A toy robot's cell cartridge slides up into its back, and this part guides it and carries two spring contacts. In mm, x runs rearward from the wheel axis and z up from the floor. The cartridge's front lies at x 21.2, with rails to 20.3; it is 34.8 wide, ends at z 62, and lacks a 1.9 corner at its front right. Its terminals lie at x 20.8, y ±11. The contacts, strips of 5.4 × 0.3, are screwed on from ahead at y ±11, z 67, into bosses at x 20.2; their ridges, 2.6 above their mounting face, must be pressed back 0.6 at z 54. The gearbox reaches x 18.4, but only x 17.5 between y ±13.5, and only x 16.2 above z 43. Two 0.9 mm wires pass down at y -11.5. The cover's edge is at z 23.3. 200,000 a year.

The contacts' travel sets where the front face must lie: 20.8 + 0.6 - 2.6 = 18.8 mm. A floor of 1.4 mm then ends at 20.2, level with the bosses and 0.1 mm clear of the cartridge's rails. The same two screws hold bay and contacts.

Side walls and a roof, 8.5 mm deep overall, guide the cartridge with 0.2 mm of play on each side and stop it at the top. A wedge fills the corner that the cartridge lacks, so it can't go in turned round. The floor runs on below the walls to z 17, and its lower end and theirs have ramps of 0.8 × 2.5 mm, because the user pushes the cartridge in blind.

Windows 6.4 mm wide let the ridges through. Small kerbs in front keep the contacts from turning under their screws, and two more hold the wires away from the gearbox. ABS insulates and moulds cheaply; nearly all of the part lies in one mould half.

The model, in build123d:

```python
"""Battery bay."""

from math import radians, tan
from build123d import *

DRAFT = 0.7
CLEAR_D = 2.4
SWITCH = (13.6, -10.5, 7.7)
WIRE_D = 0.9
WIRE_KERB_Z = 45
CELL_PITCH = 11
CARTRIDGE_X = 21.2
CARTRIDGE_Z = 10
CARTRIDGE_SIZE = (12.1, 34.8, 52)
KEY_CHAMFER = 1.9
CONTACT_T = 0.4
CONTACT_Z = 54
BAY_X, BAY_T, BAY_FOOT, BAY_DEPTH, BAY_SCREW_Z = 18.8, 1.4, 17, 8.5, 67
BAY_RAMP = (0.8, 2.5)
LEAF_W = 5.4
LEAF_T = 0.3
LEAF_R = 0.6
LEAF_PRESS = 0.6
COVER_TOP = 23.3


def slab(x0, x1, y0, y1, z0, z1):
    return Solid.make_box(x1 - x0, y1 - y0, z1 - z0, Plane((x0, y0, z0)))


def facing(start, end):
    """A plane at start that faces end; its width runs along y if it faces along x, and else along x."""
    way = Vector(end) - Vector(start)
    return Plane(start, (0, 1, 0) if abs(way.X) > 1e-6 else (1, 0, 0), way), way.length


def post(start, end, d, draft=DRAFT):
    """A boss, pin or hole of diameter d at start, which narrows toward end by its draft."""
    plane, length = facing(start, end)
    return Solid.make_cone(d / 2, d / 2 - length * tan(radians(draft)), length, plane) if draft else Solid.make_cylinder(d / 2, length, plane)


def bar(start, end, width, height, r=0, draft=DRAFT):
    """A rib, pad or pocket of that section at start, which narrows toward end by its draft."""
    plane, length = facing(start, end)
    with BuildPart() as rib:
        with BuildSketch(plane):
            if 2 * r >= min(width, height):
                SlotOverall(max(width, height), min(width, height), rotation=90 * (height > width))
            elif r:
                RectangleRounded(width, height, r)
            else:
                Rectangle(width, height)
        extrude(amount=length, taper=draft)
    return rib.part.solid()


def both(*shapes):
    return [copy for shape in shapes for copy in (shape, shape.mirror(Plane.XZ))]


def key_wedge(grown=0):
    """The corner that the cartridge lacks and the bay fills, so that it goes in one way only."""
    x, y, size = CARTRIDGE_X - 1, CARTRIDGE_SIZE[1] / 2 + 1, KEY_CHAMFER + 2 + grown
    wedge = Solid.extrude(Face(Wire.make_polygon([(x, y, 0), (x + size, y, 0), (x, y - size, 0)])), (0, 0, 80))
    return wedge & slab(0, 40, y - 1 - KEY_CHAMFER - grown, y, 0, 80)


LEAF_RISE = CARTRIDGE_X - CONTACT_T + LEAF_PRESS - BAY_X + (LEAF_R + LEAF_T / 2) * (2**0.5 - 1)

half, roof = CARTRIDGE_SIZE[1] / 2 + 0.2, CARTRIDGE_Z + CARTRIDGE_SIZE[2] + 0.2
floor, middle = BAY_X + BAY_T, (roof + COVER_TOP) / 2
with BuildPart() as bay:
    add(bar((BAY_X, 0, middle), (BAY_X + BAY_DEPTH, 0, middle), 2 * (half + BAY_T), roof - COVER_TOP + 2 * BAY_T, 1.5, 0.55))
    add(bar((floor, 0, middle - 5), (floor + BAY_DEPTH, 0, middle - 5), 2 * half, roof - COVER_TOP + 10, 0, -0.55), mode=Mode.SUBTRACT)
    add(bar((floor, 0, COVER_TOP - 4.5), (floor + BAY_DEPTH, 0, COVER_TOP - 4.5), 50, 10, 0, -0.55), mode=Mode.SUBTRACT)
    add(slab(BAY_X - 1, floor, -25, 25, 0, COVER_TOP + 0.5), mode=Mode.SUBTRACT)
    with BuildSketch(Plane.YZ.offset(BAY_X)):
        with Locations((0, (BAY_FOOT + COVER_TOP + 3) / 2)):
            RectangleRounded(2 * half - 1, COVER_TOP + 3 - BAY_FOOT, 1)
        with Locations((-CELL_PITCH, BAY_SCREW_Z - 2), (CELL_PITCH, BAY_SCREW_Z - 2)):
            RectangleRounded(8.4, 10, 2)
    extrude(amount=BAY_T)
    add(key_wedge(-0.3) & slab(floor - 0.1, 30, 0, half + 0.5, COVER_TOP + 3.5, roof + 0.5))
    # Ramps on the lower ends of floor and walls
    (across, along), foot = BAY_RAMP, COVER_TOP + 0.4
    with BuildSketch(Plane.XZ):
        Polygon((floor - across, BAY_FOOT), (floor, BAY_FOOT), (floor, BAY_FOOT + along), align=None)
    extrude(amount=half, both=True, mode=Mode.SUBTRACT)
    with BuildSketch(Plane.YZ.offset(floor)):
        Polygon((-half - across, foot), (half + across, foot), (half - 0.1, foot + along), (0.1 - half, foot + along), align=None)
    extrude(amount=BAY_DEPTH, taper=-0.55, mode=Mode.SUBTRACT)
    # Kerbs that hold the switch's wires, and that keep each contact from turning
    add([bar((BAY_X, SWITCH[1] - 1 + side * (WIRE_D + 0.65), WIRE_KERB_Z), (BAY_X - 2.5, SWITCH[1] - 1 + side * (WIRE_D + 0.65), WIRE_KERB_Z), 1.2, 4) for side in (-1, 1)])
    add(both(*(bar((BAY_X, CELL_PITCH + side * (LEAF_W / 2 + 0.6), roof), (BAY_X - 0.8, CELL_PITCH + side * (LEAF_W / 2 + 0.6), roof), 1, 3, 0, 0) for side in (-1, 1))))
    add(both(slab(BAY_X, floor, CELL_PITCH - LEAF_W / 2 - 0.5, CELL_PITCH + LEAF_W / 2 + 0.5, CONTACT_Z - 3, CONTACT_Z + LEAF_RISE + 1),
             post((BAY_X, CELL_PITCH, BAY_SCREW_Z), (floor, CELL_PITCH, BAY_SCREW_Z), CLEAR_D, 0)), mode=Mode.SUBTRACT)

result = bay.part
```
